A small servo rocks the hip of a walking robot from side to side. Please design the link between them.

The servo's horn has an M2 pivot at 6.5 mm radius; the hip's crank has one at 11 mm. With the hips level the pivots are 16.8 mm apart, and both arms then stand square to the link. Horn and crank face each other across a 2.3 mm gap. In it, a 0.3 mm washer of 5 mm diameter lies on each side of the link, and each running face wants about 0.05 mm of play. The crank's screw comes from the front, and its nut must be held on the link, since no spanner reaches it.

The servo stalls at 59 N mm. With the hips level that puts 9 N on the link; at the end of the lean, where the horn's lever on the link shrinks to 4.6 mm, it is 13 N, in push and pull. One piece, for indoor use.

The 2.3 mm gap, less two washers and 0.1 mm of play, leaves 1.6 mm. That is standard FR4 board, and its copper face lets the captive nut be soldered on. Board sold as 1.6 mm can measure up to 1.76 mm, which would take up all the play, so the link must be cut from a sheet that measures 1.6 mm or just under. The link is routed and drilled from the sheet.

It is a plain round-ended bar, 5 mm wide and 21.8 mm long, with two 2.1 mm holes 16.8 mm apart. The width matches the washers and gives the M2 nut, 4.6 mm over its corners, copper to sit on. At stall the weakest section carries 13 N on (5 − 2.1) × 1.6 = 4.6 mm², about 3 MPa. Crank and horn load the link from opposite faces, each about 2 mm off its middle plane. That adds 13 × 2 = 26 N mm of bending on a section modulus of 2.9 × 1.6² / 6 = 1.24 mm³, about 21 MPa. FR4 stands over 300 MPa in bending. A narrower bar would be strong enough, but it would no longer support the nut and washers.

The model, in FreeCAD:

```python
"""Lean link."""

import FreeCAD as App
import Part
from FreeCAD import Vector

Z = Vector(0, 0, 1)
BOARD = 1.6
HOLE = 2.1  # pivots
WASHER_H = 0.3
PLAY = 0.05  # end play at each running face
GAP = WASHER_H + PLAY
LAYER = BOARD + GAP
FRONT_Y = -37
FLOOR_Z = -15.5
HIP_X = 15.5
HIP_FRONT_Y = FRONT_Y + LAYER
LEAN_SERVO = dict(length=20, width=8.2, height=14.5, shaft=4.1, ears=27.6, holes=24.5, ear=1.2, sunk=3, boss_d=7.8, boss=2.5, seams=(4.8, 12.5))
HORN_LIFT = 0.2
HORN_H = 4.3
LEAN_HORN_R, LEAN_CRANK, LEAN_SLANT, LEAN_LINK_W = 6.5, 11, 18, 5
CRANK_Y = HIP_FRONT_Y + BOARD  # front face of the crank
LEAN_LINK_Y = CRANK_Y + LAYER  # front face
LEAN_SHAFT = Vector(LEAN_SERVO["shaft"] - LEAN_SERVO["length"] / 2, LEAN_LINK_Y + LAYER + HORN_H + HORN_LIFT + LEAN_SERVO["boss"], FLOOR_Z + LEAN_SERVO["width"] / 2)
LEAN_WAY = App.Rotation(Vector(0, 1, 0), LEAN_SLANT).multVec(Z)
LEAN_HORN_PIN = Vector(LEAN_SHAFT.x, LEAN_LINK_Y, LEAN_SHAFT.z) + LEAN_WAY * LEAN_HORN_R
LEAN_CRANK_PIN = Vector(HIP_X, LEAN_LINK_Y, 0) - LEAN_WAY * LEAN_CRANK
LEAN_LINK = round((LEAN_CRANK_PIN - LEAN_HORN_PIN).Length, 1)

r = LEAN_LINK_W / 2
outline = Part.Wire([
    Part.LineSegment(Vector(0, -r, 0), Vector(LEAN_LINK, -r, 0)).toShape(),
    Part.Arc(Vector(LEAN_LINK, -r, 0), Vector(LEAN_LINK + r, 0, 0), Vector(LEAN_LINK, r, 0)).toShape(),
    Part.LineSegment(Vector(LEAN_LINK, r, 0), Vector(0, r, 0)).toShape(),
    Part.Arc(Vector(0, r, 0), Vector(-r, 0, 0), Vector(0, -r, 0)).toShape(),
])
link = Part.Face(outline).extrude(Vector(0, 0, BOARD))
for x in (0, LEAN_LINK):
    link = link.cut(Part.makeCylinder(HOLE / 2, BOARD + 2, Vector(x, 0, -1)))

result = link
Part.show(result)
```
